This gear takes a gearmotor's torque to the ring gear inside a pool cleaner's track wheel. Distances run along the shaft from its end face, positive away from the motor.

- Shaft: 8 mm, two flats 6 mm apart reaching back to −17.9, M4 thread 10 mm deep in the end.
- Polyethylene bearing round the gear's hub: bore 16.3 mm at +19, tapering to 15.7 mm at a shoulder at −17.3; outer face at +19.5.
- Ring gear: 52 internal teeth, module 2, 20°, profile shift 0.35, tooth tips at radius 51.1 and roots at 55.2. It spans +20.7 to +38.5, where the wheel's web begins. Its axis is 40 mm from the shaft's.
- Torque 1.5 N m steady, 2.4 N m peak, both ways, at 125 rpm.
- Runs in pool water without grease.
- Fitted and removed from the gear end.
- 60,000 a year.

A 40 mm centre distance at module 2 fixes the pinion at 52 − 40 = 12 teeth. So few teeth need the 0.35 profile shift to keep their roots thick. At 2.4 N m the tooth force is 200 N; one tooth taking it at its tip sees about 33 MPa at the root. Moulded acetal carries that as a peak, and runs wet against polyethylene without grease. At sharp corners, though, acetal cracks under repeated load, so the tooth roots have a radius of 0.5 mm: it clears the ring's tips, and the peak stress there is about 45 MPa, against a yield of some 65 MPa. The steady torque, which loads each tooth once a turn, gives 45 × 1.5 / 2.4 = 28 MPa, just inside the 30 MPa or so that acetal stands for a million turns; that is with one tooth taking it all at its tip, where two in fact share it.

The teeth are 14.4 mm long and stop 4 mm short of the wheel's web. The hub reaches back to −16.9, which gives the flats a socket 17 mm long. Borne evenly along it, peak torque puts about 30 MPa on their edges, so I need all the length there is. The socket's flats are therefore parallel, 6.1 mm apart, and only the round between them has draft. The same 0.5° on the flats would open them to 6.4 mm at the mouth, and the shaft would bear only near its end, at 60 MPa or more, about where acetal yields. Acetal slips off a polished core of this length.

The hub tapers by 0.5° for the mould, as the bearing does, and so keeps about 0.15 mm of radial play along its length. From the gear end it is hollow. An M4 screw goes down this hole and bears on a 2.5 mm web against the shaft's end, and the walls there stay between 2.3 and 2.9 mm. Round the socket they are 3.5 to 4.8 mm, thickest beside the flats; the extra 2 mm shrinks by some 0.04 mm more, which only adds to the play.

The model, in build123d:

```python
"""Drive pinion, built along Z. The shaft's end face lies at Z = 145.5, and +Z points away from the motor."""

import math
from build123d import *

WALL = 2.5
DRAFT = 1.0
FINE_DRAFT = 0.6  # only a default; this gear's teeth, hub and the round of its socket have 0.5
LEAD_IN = 0.5
GEAR_MODULE = 2
PINION_TEETH = 12
GEAR_SHIFT = 0.35
ROOT_FILLET = 0.5  # acetal cracks from sharp tooth roots
PINION_X0, SHAFT_END_X, PINION_TEETH_X, PINION_X1, PINION_HUB_D = 133.8, 145.5, 165.6, 180, 16
DRIVE_PINION_X0 = 128.6
MOTOR_SHAFT_D = 8
SHAFT_FLAT = 3
PLAN = Plane.XY
CUT = Mode.SUBTRACT


def slope(degrees):
    return math.tan(math.radians(degrees))


def polar(r, degrees, z=0):
    return Vector(r * math.cos(math.radians(degrees)), r * math.sin(math.radians(degrees)), z)


def box(x0, x1, y0, y1, r=0):
    return [(x0, y0, r), (x1, y0, r), (x1, y1, r), (x0, y1, r)]


def outline(corners, inset=0, z=0):
    """A closed wire through corners (x, y) or (x, y, radius), moved inward by inset."""
    points = [Vector(c[0], c[1], z) for c in corners]
    hand = math.copysign(1, sum(a.cross(b).Z for a, b in zip(points, points[1:] + points[:1])))
    bends = []
    for k, (corner, p) in enumerate(zip(corners, points)):
        a, b = (p - points[k - 1]).normalized(), (points[(k + 1) % len(points)] - p).normalized()
        turn = math.atan2(a.cross(b).Z, a.dot(b))
        p += Vector(-a.Y - b.Y, a.X + b.X) * (hand * inset / (1 + a.dot(b)))
        if len(corner) > 2 and corner[2]:
            r = max(corner[2] - inset * hand * math.copysign(1, turn), 0.3)
            reach = r * math.tan(abs(turn) / 2)
            bends.append((p - a * reach, p + (b - a).normalized() * r * (1 / math.cos(turn / 2) - 1), p + b * reach))
        else:
            bends.append((p,))
    edges = []
    for bend, following in zip(bends, bends[1:] + bends[:1]):
        edges += [Edge.make_three_point_arc(*bend)] if len(bend) == 3 else []
        edges.append(Edge.make_line(bend[-1], following[0]))
    return Wire(edges)


def prism(corners, z0, z1, draft=DRAFT, inset=0, on=PLAN):
    """The outline at z0, drawn to z1 and narrowing by the draft (a negative draft widens it)."""
    if not draft:
        return on * Solid.extrude(Face(outline(corners, inset, z0)), (0, 0, z1 - z0))
    return on * Solid.make_loft([outline(corners, inset, z0), outline(corners, inset + abs(z1 - z0) * slope(draft), z1)], ruled=True)


def cone(at, d, z0, z1, draft=DRAFT, on=PLAN):
    """A round post of diameter d at z0, narrowing toward z1."""
    base, h = Plane((at[0], at[1], z0), (1, 0, 0), (0, 0, z1 - z0)), abs(z1 - z0)
    return on * (Solid.make_cone(d / 2, d / 2 - h * slope(draft), h, base) if draft else Solid.make_cylinder(d / 2, h, base))


def turned(profile, at=(0, 0), on=PLAN, arc=360):
    """The half section (radius, z) revolved about an axis through at."""
    return on * (Pos(at[0], at[1]) * Solid.revolve(Face(Plane.XZ * outline(profile)), arc, Axis.Z))


def toothed(count, flank, z, shrink=0, start=0):
    """A wheel's outline from one flank, given root to tip as (radius, half the tooth's angle): three points of the fillet's arc, then three of the flank's."""
    flank, edges = [(r - shrink, a - math.degrees(shrink / r)) for r, a in flank], []
    for k in range(count):
        mid, step = start + 360 * k / count, 360 / count
        up, down = [polar(r, mid - a, z) for r, a in flank], [polar(r, mid + a, z) for r, a in flank]
        side = lambda p: [Edge.make_three_point_arc(*p[:3]), Edge.make_line(*p[2:4]), Edge.make_three_point_arc(*p[3:])]
        edges += [*side(up), Edge.make_three_point_arc(up[-1], polar(flank[-1][0], mid, z), down[-1]), *side(down)[::-1],
                  Edge.make_three_point_arc(down[0], polar(flank[0][0], mid + step / 2, z), polar(flank[0][0], mid + step - flank[0][1], z))]
    return Wire(edges)


def teeth(count, flank, z0, z1, start=0, draft=FINE_DRAFT):
    return Solid.make_loft([toothed(count, flank, z0, 0, start), toothed(count, flank, z1, abs(z1 - z0) * slope(draft), start)], ruled=True)


def involute(count, root, tip, extra):
    """The flank of a 20 degree tooth that is extra thicker than nominal at the pitch circle, with the fillet at its root."""
    pitch, angle = GEAR_MODULE * count / 2, math.radians(20)
    base, inv = pitch * math.cos(angle), lambda a: math.tan(a) - a
    half = lambda r: math.degrees((GEAR_MODULE * (math.pi / 2 + 2 * GEAR_SHIFT * math.tan(angle)) + extra) / 2 / pitch + inv(angle) - inv(math.acos(min(base / r, 1))))
    low = max(root, base)
    # The fillet touches the root circle and the radial line below the base circle
    turn = math.degrees(math.asin(ROOT_FILLET / (root + ROOT_FILLET)))
    fillet_arc = [polar(root + ROOT_FILLET, turn) + polar(ROOT_FILLET, a) for a in (180 + turn, 225 + turn / 2, 270)]
    return [(p.length, half(low) + math.degrees(math.atan2(p.Y, p.X))) for p in fillet_arc] + [(r, half(r)) for r in (low, low + 0.45 * (tip - low), tip)]


def flatted(d, flat, z0, z1, draft=0):
    """A round with two parallel flats, that far from its axis; only the round has draft."""
    return cone((0, 0), d, z0, z1, draft).intersect(prism(box(-flat, flat, -d, d), z0, z1, 0)).solid()


def pinion(socket, start=PINION_X0, lead=LEAD_IN):
    """Twelve teeth on a long hollow hub, which runs in a bush and ends in the shaft's socket."""
    pitch, r, seat = GEAR_MODULE * PINION_TEETH / 2, PINION_HUB_D / 2, SHAFT_END_X + WALL
    add(teeth(PINION_TEETH, involute(PINION_TEETH, pitch - 1.8, pitch + 2.5, -0.05), PINION_TEETH_X, PINION_X1, draft=0.5))
    end, floor = r - (PINION_TEETH_X - start) * slope(0.5), PINION_TEETH_X + WALL
    add(turned([(0, start), (end - lead, start), (end, start + lead), (r, PINION_TEETH_X), (0, PINION_TEETH_X)]))
    well = [(0, SHAFT_END_X - 1), (2.2, SHAFT_END_X - 1), (2.2, seat), (5, seat), (5.3, floor)] if start < seat else [(0, floor)]
    add([socket, turned([*well, (7.6, floor), (7.8, PINION_X1 + 1), (0, PINION_X1 + 1)])], mode=CUT)


with BuildPart() as gear:
    pinion(flatted(MOTOR_SHAFT_D + 0.42, SHAFT_FLAT + 0.05, DRIVE_PINION_X0 - 0.1, SHAFT_END_X, 0.5), DRIVE_PINION_X0)

result = gear.part
```
